Needed: 20 a year of a base panel that closes the skin below a post cover, on the far side of a glass tempering line. u runs from its quench-side seam, depth inward from the skin's outer face, heights from the floor.

- Seams at u 0 and 595, with gaps of 3. A rib behind each takes M6 screws with 20 mm heads at 320 and 900, each for this panel and its neighbour. On the seam at u 0 the neighbour has an ear 13 across at 900 and a notch 14 across at 320; at u 595 the ear is at 320 and the notch at 900.
- The post cover begins at 946, in the same outer face.
- Both neighbours have a plinth 90 deep up to 154, which then curves out to the skin with an inside radius of 118. The line should run on unbroken.
- The sill's face is at depth 92, from 80 to 160 high.
- A levelling foot stands at u 5. Its hexagon, 17 to 29 above the floor, is turned with the panel in place.
- No load but its own weight.

This panel carries nothing, so its neighbours' lines and the access to the foot shape it. It repeats their skirt: a plinth 90 in, then a rolled curve with an inside radius of 118, then a flat face up to 945. That leaves a gap of 1 under the post cover.

The plinth lies on the sill's face and ends 78 above the floor. A spanner reaches the foot's hexagon below it.

Each side edge has one ear with a screw hole and one notch, at opposite heights on the two sides. The neighbour's ear fits the notch, and a single 20 mm head covers both sheets. Four screws hold the panel, and none of them is its own.

I chose DC01 sheet of 2 mm, cut by laser, folded and rolled, then powder-coated. The curved skirt stiffens the lower edge, and at 592 wide the plain upper edge needs no flange. Press tools wouldn't pay for 20 a year.

The model, in CadQuery:

```python
"""Far post panel.

x runs from the unloading-side seam, so the brief's u is 595 - x; y is the depth and z the height.
"""

import math
import cadquery as cq

CLEAR = {4: 4.5, 6: 6.6, 8: 9, 10: 11, 12: 13}  # clearance holes by thread
SHEET = 2
SEAM = 3  # gap between two panels
PLINTH = 90
SKIRT = [(PLINTH, 78), (PLINTH, 154, 2), (0, 187, 118)]
POST_FOOT = 946
EXIT_POST_X = (11945, 12540)
BASE_SCREWS_Z = (320, 610, 900)  # one wide head on the seam holds both panels
FAR_BASE_SCREWS_Z = BASE_SCREWS_Z[::2]
EAR_D = 13

length = EXIT_POST_X[1] - EXIT_POST_X[0]
top = POST_FOOT - 1
(_, bottom), (_, knee_z, knee_r), (_, shoulder_z, shoulder_r) = SKIRT

# Both bends turn by the same angle; the radii are inside radii
bend = math.pi / 2 - math.atan2(shoulder_z - knee_z, PLINTH)
knee = (PLINTH - knee_r, knee_z - knee_r * math.tan(bend / 2))
shoulder_outer_r = shoulder_r + SHEET
shoulder = (shoulder_outer_r, shoulder_z + shoulder_outer_r * math.tan(bend / 2))


def on_bend(centre, radius):
    """The point where a bend meets the sloping flat."""
    return centre[0] + radius * math.cos(bend), centre[1] + radius * math.sin(bend)


# The folded sheet
panel = (
    cq.Workplane("YZ", origin=(SEAM / 2, 0, 0))
    .moveTo(PLINTH, bottom)
    .lineTo(PLINTH, knee[1])
    .tangentArcPoint(on_bend(knee, knee_r), relative=False)
    .lineTo(*on_bend(shoulder, -shoulder_outer_r))
    .tangentArcPoint((0, shoulder[1]), relative=False)
    .lineTo(0, top)
    .lineTo(SHEET, top)
    .lineTo(SHEET, shoulder[1])
    .tangentArcPoint(on_bend(shoulder, -shoulder_r), relative=False)
    .lineTo(*on_bend(knee, knee_r + SHEET))
    .tangentArcPoint((PLINTH + SHEET, knee[1]), relative=False)
    .lineTo(PLINTH + SHEET, bottom)
    .close()
    .extrude(length - SEAM)
)

# Under each screw head one panel has an ear with the hole and its neighbour a notch, in turn.
low, high = FAR_BASE_SCREWS_Z
ears = [(0, high), (length, low)]
notches = [(0, low), (length, high)]


def discs(d, points):
    return cq.Workplane("XZ").pushPoints(points).circle(d / 2).extrude(-SHEET)


result = (
    panel
    .union(discs(EAR_D, ears))
    .cut(discs(CLEAR[6], ears))
    .cut(discs(EAR_D + 1, notches))
)
```
